An electric press ram is driven forward by a ball screw. If the control fails, something must catch the ram's nut holder before steel meets steel on the guide sleeve. Design that buffer.

- Datum: the guide sleeve's rear face, flat from 36.6 to 49.4 mm diameter. The buffer stays on this face.
- The 32 mm ram slides through the middle and must not touch.
- The nut holder's flat front face, 47.2 mm in diameter, stands 159 mm behind the datum at home and travels 150 mm in normal work. Leave at least 3 mm more before contact.
- All this lies in a 50 mm bore.
- Worst push: 5,280 N, the motor's peak, held for up to 3 s.
- The ram's fast approach is at 45.6 mm/s.
- Grease and some oil are present.
- 300 a year.

The buffer has to take 5,280 N in a space 9 mm long, of which 3 must stay free. I make it a plain ring of urethane of 95 Shore A, cut from sheet: urethane stands grease and high pressure, and a flat ring needs no mould. A soft grade would bulge onto the ram.

The ring is 48 mm outside, which reaches past the edge of the holder's face and stays 1 mm clear of the bore all round. The 36 mm hole leaves 2 mm round the ram as room for the rubber to bulge into.

Contact runs from 36 to 47.2 mm, which is 732 mm², so the held peak gives 5,280 / 732 = 7.2 MPa. But the ram arrives at speed with the motor still driving. A push that comes on at once can load a spring twice as hard, here 14.4 MPa, and the energy of the spinning drive comes on top. A thickness of 5 mm leaves 4 mm of free overtravel. How far the ring squeezes at the peak is to be tested, both under the held push and when the ram runs into it at full speed; the bulge must stay off the ram. It is glued to the sleeve.

The model, in OpenSCAD:

```openscad
// Front stop.

$fn = 96;

FRONT_STOP_T = 5;
FRONT_STOP_BORE = 36;
HOLDER_D = 48;

eps = 0.01;

module ring(d, bore, length) {
    rotate([-90, 0, 0])
        difference() {
            cylinder(d = d, h = length);
            translate([0, 0, -eps])
                cylinder(d = bore, h = length + 2 * eps);
        }
}

ring(d = HOLDER_D, bore = FRONT_STOP_BORE, length = FRONT_STOP_T);
```
